Pupils press two round keys on a robot's controller, each of which works a small switch on the board below. Above the board's face, the switch's 6 × 6 mm body is 3.2 mm high and its 3.5 mm plunger ends at 4.3 mm and travels 0.25 mm; the cover runs from 4.8 to 6.2 mm and has an 8.4 mm hole over the plunger. The key is laid in before the cover closes, must not fall out afterwards, and is needed 100,000 times a year.

A flange keeps the key in without a fastener. It is 9.6 mm across under an 8.4 mm hole, and lies 0.3 mm below the cover, so the cover never holds the switch down.

The key's body is 8 mm across, which leaves 0.2 mm all round to slide. It stands about 1.5 mm above the cover, and its top edge is rounded by 0.9 mm for the finger.

Underneath, a recess takes the plunger, and a 2 mm stub in its middle does the pressing. That keeps the force central when a finger lands on the edge. With the switch fully pressed, the flange is still 0.3 mm above the switch's body, so the switch reaches its own stop first.

The recess also leaves walls of 1.2 to 1.5 mm, which cool more evenly in moulded ABS than a solid key would.

The model, in build123d:

```python
"""Button. z = 0 is the flange's underside, 3.75 mm above the board's face with the key at rest; BUTTON_Z is its height above the middle of the board's thickness."""

from build123d import *

ADD = Mode.ADD
SMALL_BOARD = 1.2


def profile(corners):
    """A closed outline through (x, y) or (x, y, radius)."""
    with BuildSketch(mode=Mode.PRIVATE) as sketch:
        points = [c[:2] for c in corners]
        turning = sum(a[0] * b[1] - a[1] * b[0] for a, b in zip(points, points[1:] + points[:1]))
        Polygon(*(points if turning > 0 else points[::-1]), align=None)
        for x, y, radius in (c for c in corners if len(c) > 2 and c[2]):
            fillet(sketch.vertices().sort_by_distance((x, y, 0))[0], radius)
    return sketch.sketch


def turned(corners, mode=ADD):
    """An outline of (r, z) revolved about z."""
    revolve(Plane.XZ * profile(corners), Axis.Z, mode=mode)


SMALL_FACE = SMALL_BOARD / 2
TACT_HEIGHT = 4.3
BUTTON_Z = 4.35
BUTTON_FLANGE_R = 4.8

plunger = SMALL_FACE + TACT_HEIGHT - BUTTON_Z
with BuildPart() as button:
    turned([(0, plunger), (1, plunger), (1.1, 2.4), (2.7, 2.4), (2.8, 0), (BUTTON_FLANGE_R, 0), (BUTTON_FLANGE_R, 0.75), (4, 0.75), (3.95, 3.9, 0.9), (0, 3.9)])

result = button.part
```
